Inside a drum, a spring arm carries a felt pad, and this part draws the arm toward the wall when an M5 screw is turned. The screw is radial and fixed lengthwise; the wall's inner face, 169.15 mm in radius, is the datum on its axis. The arm is a steel strip 20 mm wide with a slot for the screw. It runs lengthwise of the drum, leaning 10 degrees inward when the pad first touches, and lies between this part and the wall, pressing inward with up to 40 N. The part's face on the arm is 20.4 mm from the wall when the pad first touches the drumhead. It must go 2.4 mm further outward and stop there, before the arm is overbent, and 7.2 mm back inward. Nothing else keeps it from turning with the screw. 10,000 a year are needed.

This nut has two jobs besides its thread: it must not turn, and it must end the travel outward. Two ears do both. They straddle the arm with a gap of 22.4 mm, so the 20 mm strip holds the nut from turning but is free to lean.

The ears are 17.5 mm high. At their distance from the axis the curved wall is about 0.5 mm nearer than on it, so they touch after 2.4 mm.

The base is 6 mm thick and tapped M5, which gives more than a diameter of thread for 40 N. The ears are 2.5 mm thick, and the whole part is 27.4 mm wide.

The outline is the same all through its 11 mm width. That suits pressing and sintering in steel, with no draft and nothing to machine but the screw's hole, which lies across the pressing and is drilled and tapped. The nut is blackened against rust.

The model, in CadQuery:

```python
"""Muffler nut. Its ears straddle the arm, so that it cannot turn.

z = 0 is its face on the arm; z runs outward along the screw, and y along the drum.
ARM_Z and YOKE_Z count from the drum's outside, 7.05 mm beyond the wall's inner face.
"""

from math import cos, radians, sqrt, tan
import cadquery as cq

DRUM_R = 176.2
WRAP_T, GLUE, WALL = 0.5, 0.05, 6.5
SHELL_R = DRUM_R - WRAP_T - GLUE
INNER_R = SHELL_R - WALL
RERING_T = 9
RERING_R = INNER_R - GLUE  # outside of the reinforcing ring; the arm is screwed to its bore
MUFFLER_Y = 20
ARM_T = 0.76
ARM_W = 20
ARM_ROOT = -33
ARM_LEAN = 10
ARM_Z = sqrt((RERING_R - RERING_T) ** 2 - (ARM_W / 2) ** 2) - DRUM_R - ARM_T / 2
YOKE_T, YOKE_W, YOKE_GAP, YOKE_EAR = 6, 11, 22.4, 2.5


def arm_z(y):
    """The middle of the muffler arm's leaning leg."""
    return ARM_Z - (y - ARM_ROOT) * tan(radians(ARM_LEAN))


YOKE_Z = arm_z(MUFFLER_Y + YOKE_W / 2) - ARM_T / 2 / cos(radians(ARM_LEAN))
YOKE_PRESS = 2.4
YOKE_H = sqrt(INNER_R**2 - (YOKE_GAP / 2 + YOKE_EAR - 0.5) ** 2) - DRUM_R - YOKE_Z - YOKE_PRESS
SCREW = dict(d=5)  # M5

tapped = True

gap = (
    cq.Workplane("XY")
    .box(YOKE_GAP, YOKE_W, YOKE_H, centered=(True, True, False))
    .edges("|Y and <Z")
    .fillet(1)
)
nut = (
    cq.Workplane("XY", origin=(0, 0, -YOKE_T))
    .box(YOKE_GAP + 2 * YOKE_EAR, YOKE_W, YOKE_T + YOKE_H, centered=(True, True, False))
    .edges("|Y and <Z")
    .fillet(4)
    .cut(gap)
    .edges("|Y and >Z")
    .fillet(0.5)
)
if tapped:
    nut = nut.faces("<Z").workplane(origin=(0, 0, 0)).hole(SCREW["d"])

result = nut
```
